Two toothed wheels lift a cartridge tray up its columns, one on each side; design the wheel. At 2,000 robots that makes 4,000 a year.

It runs on a 2.5 mm steel pin between a boss on the tray (face = 0) and the pin's head at 5.7 mm. It needs about 0.2 of end play.

- Driver: 12 teeth, module 0.5, 20°, shift +0.3, axis 18 mm away, teeth from 2.6 to 5.6. On the same axis a wheel of 12.4 mm radius fills 0.1 to 2.6.
- Column rack: same module, pitch line 14.85 mm from your axis on the far side, teeth from 2.9 outward.

Each wheel carries up to 15.5 N at a stop and about 5 N in normal lifting, at half a turn a second. The pins are greased.

With a 12-tooth driver 18 mm away, module 0.5 gives 60 teeth. A shift of -0.3 matches the driver's, and puts the rack's pitch line at 14.85.

The teeth are 2.5 wide and sit at the outer end, where driver and rack both reach. The other 3 mm is a slim 5 mm hub, because the driver's large wheel turns beside it and leaves only 5.6 mm from the axis. Total length is 5.5 in a gap of 5.7.

At a stop the tooth root sees about 15.5 / (2.5 x 0.5 x 0.4) = 31 MPa, and a third of that in lifting. Moulded acetal stands this, and runs well on a greased steel pin. The bore is 2.6, with a lead-in at each end.

The web is dished to 1.5 mm, so that it is nearer the teeth in thickness and shrinks more evenly.

CAD program (CadQuery, mm):

```python
"""Climb wheel. z = 0 is its outer, toothed face, next to the pin's head; z rises toward the boss on the tray."""

from math import acos, cos, degrees, pi, radians, sin, tan
import cadquery as cq

RIB = 1.5
LEAD_IN = 0.3
FINE = 0.5
PRESSURE = 20
SHIFT = 0.3
BACKLASH = 0.05
CLIMB_N = 60
FACE = 2.5
STEP = 3
GEAR_BORE = 2.6
HUB_D = 5


def teeth(module, count, shift=0):
    """Involute teeth, the first on +x."""
    pitch_r, alpha = module * count / 2, radians(PRESSURE)
    base_r, tip_r, root_r = pitch_r * cos(alpha), pitch_r + module * (1 + shift), pitch_r - module * (1.25 - shift)

    def involute(r):
        return tan(acos(base_r / r)) - acos(base_r / r)

    def half(r):
        return degrees((module * (pi / 2 + 2 * shift * tan(alpha)) - BACKLASH) / (2 * pitch_r) + involute(pitch_r) - involute(r))

    def at(r, k, side):
        angle = radians(360 * k / count + side * half(r))
        return r * cos(angle), r * sin(angle)

    low = max(base_r, root_r)
    mid = low + 0.45 * (tip_r - low)
    profile = cq.Workplane("XY").moveTo(*at(low, 0, -1))
    for k in range(count):
        if k:
            profile = profile.lineTo(*at(low, k, -1))
        profile = (
            profile.threePointArc(at(mid, k, -1), at(tip_r, k, -1))
            .lineTo(*at(tip_r, k, 1))
            .threePointArc(at(mid, k, 1), at(low, k, 1))
        )
    return profile.close()


def bore(d, length):
    """A hole through a hub, with a lead-in at each end."""
    return (
        cq.Workplane("XZ")
        .polyline([(0, 0), (d / 2 + LEAD_IN, 0), (d / 2, LEAD_IN), (d / 2, length - LEAD_IN), (d / 2 + LEAD_IN, length), (0, length)])
        .close()
        .revolve(360, (0, 0), (0, 1))
    )


root_d = FINE * (CLIMB_N - 2.5 - 2 * SHIFT)
pocket = cq.Workplane("XY", origin=(0, 0, RIB)).circle((root_d - 3.2) / 2).circle((HUB_D + 3) / 2).extrude(FACE - RIB)
hub = cq.Workplane("XY", origin=(0, 0, FACE)).circle(HUB_D / 2).extrude(STEP)

result = (
    teeth(FINE, CLIMB_N, -SHIFT)
    .extrude(FACE)
    .cut(pocket)
    .union(hub)
    .cut(bore(GEAR_BORE, FACE + STEP))
)
```
